The last reducer of a robot's wrist has an output only 38 mm across, with six M5 threads, 9 mm deep, on a 27 mm circle, while the tool flange in front of it needs six M4 threads on a 59 mm circle and centres itself by a 14 mm spigot, 3 mm long. This part joins them with 8 mm between the output's face and the flange's back, turns inside a 72 mm bore, and must keep off the reducer's fixed case, which begins 3 mm behind the output's face. It passes 33 N m at peak and tilting moments up to 74 N m in a greased, closed space; 200 a year.

No single set of screws fits both the 27 mm and the 59 mm circle. So a separate disc is bolted to the reducer first and the flange to the disc.

It is turned from C45 and then drilled. Steel suits it because only 2.8 mm remain under the M5 heads: these are sunk 5.2 mm so that the tool flange lies flat over them.

A recess 38 mm wide and 1.5 mm deep centres the disc on the output. The rim round it therefore reaches 1.5 mm back, still 1.5 mm clear of the fixed case, and gives the six M4 threads 9.5 mm of length. A 14 mm bore centres the tool flange. As both are turned on one piece, flange and reducer stay concentric.

The outside is 68 mm, 2 mm clear all round in the bore. With about 10 kN in each M5, friction holds 6 × 10 × 13.5 × 0.15 = 120 N m, well above 33.

CAD program (CadQuery, mm):

```python
"""Flange adapter: z = 0 on the reducer's output face, the tool flange toward +z."""

import cadquery as cq

LEAD = 0.5  # lead-in chamfer
CLEAR = {3: 3.4, 4: 4.5, 5: 5.5, 6: 6.6, 8: 9, 10: 11, 12: 13.5}

# size 17
OUTPUT = 38
OUTPUT_PCD = 27
OUTPUT_COUNT = 6

FLANGE_BACK = 8

# turned body, with the recess for the output face and the bore
result = (
    cq.Workplane("XY", origin=(0, 0, -1.5))
    .circle(68 / 2)
    .extrude(FLANGE_BACK + 1.5)
    .edges("%CIRCLE")
    .chamfer(LEAD)
    .faces("<Z")
    .workplane(origin=(0, 0, 0))
    .hole(OUTPUT, 1.5)
    .faces("<Z")
    .edges(cq.selectors.RadiusNthSelector(0))
    .chamfer(0.3)
    .faces(">Z")
    .workplane(origin=(0, 0, 0))
    .hole(14)
    .faces(">Z")
    .edges(cq.selectors.RadiusNthSelector(0))
    .chamfer(0.3)
)

# output screws, then the flange's M4 threads
result = (
    result.faces(">Z")
    .workplane(origin=(0, 0, 0))
    .polarArray(OUTPUT_PCD / 2, 0, 360, OUTPUT_COUNT)
    .cboreHole(CLEAR[5], 9, 5.2)
    .faces(">Z")
    .workplane(origin=(0, 0, 0))
    .polarArray(59 / 2, 30, 360, 6)
    .hole(4)
)
```
